Hinge pins on a sewer robot's scoop and rams must neither slide out nor turn in their forks, yet come out in the field with one spanner. Design the piece that locks a pin.

With the pin's axis as datum: the pin is 20 mm across and stands out of the fork's flat outer face. Right at that face it has a slot 4.6 mm wide, cut across one side down to a flat 7.2 mm from the axis. The fork has two M6 threads beside it, 17 mm from the axis on the slot's side and 26 mm apart, symmetrical to the pin. The fork's face is free to 35 mm from the axis there.

Friction in the joint tries to turn the pin with up to 25 N m. The place is wet and gritty. Six go on each robot, 360 a year.

A flat plate that lies on the fork and reaches into the slot does both jobs. The slot's sides stop the pin from sliding, and its flat stops it from turning.

The plate is 4 mm thick, so it enters the 4.6 mm slot even when zinc-plated and dirty. It is 19 × 42 mm, and its inner edge lies 7.5 mm from the pin's axis, 0.3 mm off the flat. Two 6.6 mm holes take M6 screws, and 8 mm of plate remains beyond each hole's centre.

When the pin tries to turn, the end of its flat presses on the plate about 6.6 mm off centre. A torque of 25 N m gives 3.8 kN there, and about 2.9 kN on the nearer screw, which an M6 can carry.

S355 sheet, laser-cut, suits so plain an outline. The corners are rounded by 3 mm.

CAD program (CadQuery, mm):

```python
"""Keeper."""

import cadquery as cq

SIDES = (1, -1)  # left, right
CLEAR = {3: 3.2, 5: 5.5, 6: 6.6, 8: 9, 10: 11, 12: 13.5}
KEEPER_T = 4
KEEPER_OFF = 17
KEEPER_PITCH = 26
KEEPER_HOLES = [(KEEPER_OFF, way * KEEPER_PITCH / 2) for way in SIDES]

result = (
    cq.Workplane("XY")
    .box(19, KEEPER_PITCH + 16, KEEPER_T)
    .edges("|Z")
    .fillet(3)
    .translate((KEEPER_OFF, 0, 0))
    .cut(
        cq.Workplane("XY")
        .pushPoints(KEEPER_HOLES)
        .circle(CLEAR[6] / 2)
        .extrude(KEEPER_T, both=True)
    )
)
```
